A soft tip on the end of an M4 stop screw ends the upward stroke of a wafer lift without a jolt.

- Screw end: a 4 mm thread, chamfered to a flat 3.2 mm across, with a flat-bottomed blind hole 2.0 mm in diameter and 2.4 mm deep. Measure from this end face.
- Opposite face: a flat aluminium block that arrives square to the screw. It should meet the tip 2 mm from the end face.
- Motion: 0.25 kg at 50 mm/s, up to 500,000 times between overhauls.
- Load: up to 40 N, held for as long as the lift stays up.
- The tip must not fall out and must be replaceable without glue.
- It may not be wider than the screw.
- Dry, clean room. One per lift, 200 a year.

The load is steady as well as sudden, so the tip must be soft yet fully backed. I choose TPU, injection moulded, because the small fluted stem would be awkward to cut in a soft material. One small mould is enough.

The head is 3.5 mm across and 2 mm high, with a 0.7 mm radius at its rim. The stem is 2.2 mm in a 2.0 mm hole, so it grips without glue. A plain stem of that size would have nowhere to squeeze to and would trap air below it. Three flutes, cut with a 0.9 mm circle, solve both.

The stem is as long as the hole is deep. It stands on the floor and fills about nine tenths of the hole, so the middle of the head is supported like its rim and does not sink in under 40 N. The gate is at the rim of the head, away from the face that is struck.

The model, in FreeCAD:

```python
"""Stop tip."""

import FreeCAD as App
import Part
from FreeCAD import Vector
import math

LEAD_IN = 0.3
STOP_TIP_D, STOP_TIP_L = 3.5, 2
STOP_SEAT_L = 2.4
STOP_STEM_D = 2.2
STOP_FLUTE_D = 0.9
STOP_FLUTES = 3
TIP_ROUND = 0.7


def outline(corners):
    """A polyline through corners (radius, height), on the -X side of the XZ plane."""
    return Part.makePolygon([Vector(-u, 0, v) for u, v in corners])


stem = STOP_STEM_D / 2
round_u, round_v = STOP_TIP_D / 2 - TIP_ROUND, STOP_TIP_L - TIP_ROUND
round_mid = TIP_ROUND * math.sqrt(0.5)

# The revolve starts at -X, where a flute removes the seam of the stem
sides = outline([(round_u, STOP_TIP_L), (0, STOP_TIP_L), (0, -STOP_SEAT_L), (stem - LEAD_IN, -STOP_SEAT_L),
                 (stem, LEAD_IN - STOP_SEAT_L), (stem, 0), (STOP_TIP_D / 2, 0), (STOP_TIP_D / 2, round_v)])
tip_round = Part.Arc(Vector(-STOP_TIP_D / 2, 0, round_v),
                     Vector(-round_u - round_mid, 0, round_v + round_mid),
                     Vector(-round_u, 0, STOP_TIP_L)).toShape()
profile = Part.Face(Part.Wire(sides.Edges + [tip_round]))
tip = profile.revolve(Vector(0, 0, 0), Vector(0, 0, 1), 360)

flute = Part.makeCylinder(STOP_FLUTE_D / 2, STOP_SEAT_L, Vector(stem, 0, -STOP_SEAT_L))
for i in range(STOP_FLUTES):
    tip = tip.cut(flute.rotated(Vector(0, 0, 0), Vector(0, 0, 1), 60 + i * 360 / STOP_FLUTES))

result = tip.removeSplitter()
Part.show(result)
```
